A balance pan lies loose on four springy supports, one on each post of the frame that carries it. Design that support. Datum: the post's axis and top face.

- Post: 11 mm across, with a 6 mm bore 8 mm deep from the top.
- The pan's flat underside lies 7.8 mm up when empty. Its side walls stand 11.3 mm from the axis on two sides and locate against the support.
- Load 30 N each with 120 N in the middle, giving about 0.6 mm. With that load 40 mm off centre both ways, one support carries 61 N.
- The pan lands on a stop after sinking 3 mm.
- A fixed collar, 14.5 mm bore and 18 mm outside, ends 3 mm below the post's top. Drips must not fall into it, and nothing may touch it.
- A shield with 23 mm holes lifts off over the supports.
- Static must drain from pan to post.
- 5 to 40 °C, wiped with ethanol. 16,000 a year.

Spring, locator and drip roof can be one piece of rubber. It is compression moulded in silicone of about 50 Shore A, in a conductive grade that drains static.

- **Spring:** a column 11 mm across, as wide as the post, stands free for 5 mm. With a modulus near 2.5 MPa, 2.5 x 95 mm² / 5 mm = 47 N/mm, so 30 N gives about 0.6 mm. This is to be tested on mouldings.
- **Skirt:** it hangs from the column's top, so it does not stiffen the spring. Its rim is 22 mm across, which overhangs the 18 mm collar by 2 mm all round. The rim starts 4.5 mm above the collar, and 1.5 mm is left when the pan has sunk its full 3 mm.
- **Fit:** the rim leaves 0.3 mm to the pan's walls and 0.5 mm all round in the shield's hole. The cone above it, narrowing to 15.5 mm, leads both into place.
- **Stem:** 6.4 mm in a 6 mm bore, with a tapered tip, so it pushes in and stays when the pan is lifted.

The model, in FreeCAD:

```python
"""Pan cap. A column of 50 Shore A that springs under the pan, at about 50 N/mm; its conical skirt leads pan and shield in, and roofs the collar."""

import math

import FreeCAD as App
import Part
from FreeCAD import Vector

HEIGHT = 94
PAN_T = 1.2
POST_D = 11
POST_TOP = 85
CAP_D, CAP_TOP_D, CAP_BRIM, CAP_ROOF, CAP_STEM, CAP_STEM_L = 22, 15.5, (1.5, 2.3), 5, 6, 6
CAP_H = HEIGHT - PAN_T - POST_TOP


def outline(points):
    """A face in the XZ plane through points (r, z); a third number rounds that corner."""
    corners = [Vector(p[0], 0, p[1]) for p in points]
    edges = []
    first = last = None
    for i, p in enumerate(points):
        corner = corners[i]
        start = end = corner
        arc = None
        if len(p) == 3:
            radius = p[2]
            back = (corners[i - 1] - corner).normalize()
            ahead = (corners[(i + 1) % len(corners)] - corner).normalize()
            half = back.getAngle(ahead) / 2
            start = corner + back * (radius / math.tan(half))
            end = corner + ahead * (radius / math.tan(half))
            middle = corner + (back + ahead).normalize() * (radius / math.sin(half) - radius)
            arc = Part.Arc(start, middle, end).toShape()
        if last is None:
            first = start
        else:
            edges.append(Part.LineSegment(last, start).toShape())
        if arc:
            edges.append(arc)
        last = end
    edges.append(Part.LineSegment(last, first).toShape())
    return Part.Face(Part.Wire(edges))


def turned(profile):
    """A piece revolved about z from points (r, z)."""
    return outline(profile).revolve(Vector(0, 0, 0), Vector(0, 0, 1), 360)


(low, high), stem, r, rim, top = CAP_BRIM, CAP_STEM / 2 + 0.2, POST_D / 2, CAP_D / 2, CAP_TOP_D / 2

result = turned([(0, -CAP_STEM_L), (stem - 0.6, -CAP_STEM_L), (stem, 1 - CAP_STEM_L), (stem, 0), (r, 0), (r, CAP_ROOF, 0.6), (top - 0.5, CAP_ROOF, 0.6),
               (rim - 1.7, low), (rim, low), (rim, high), (top, CAP_H, 0.8), (0, CAP_H)])
Part.show(result)
```
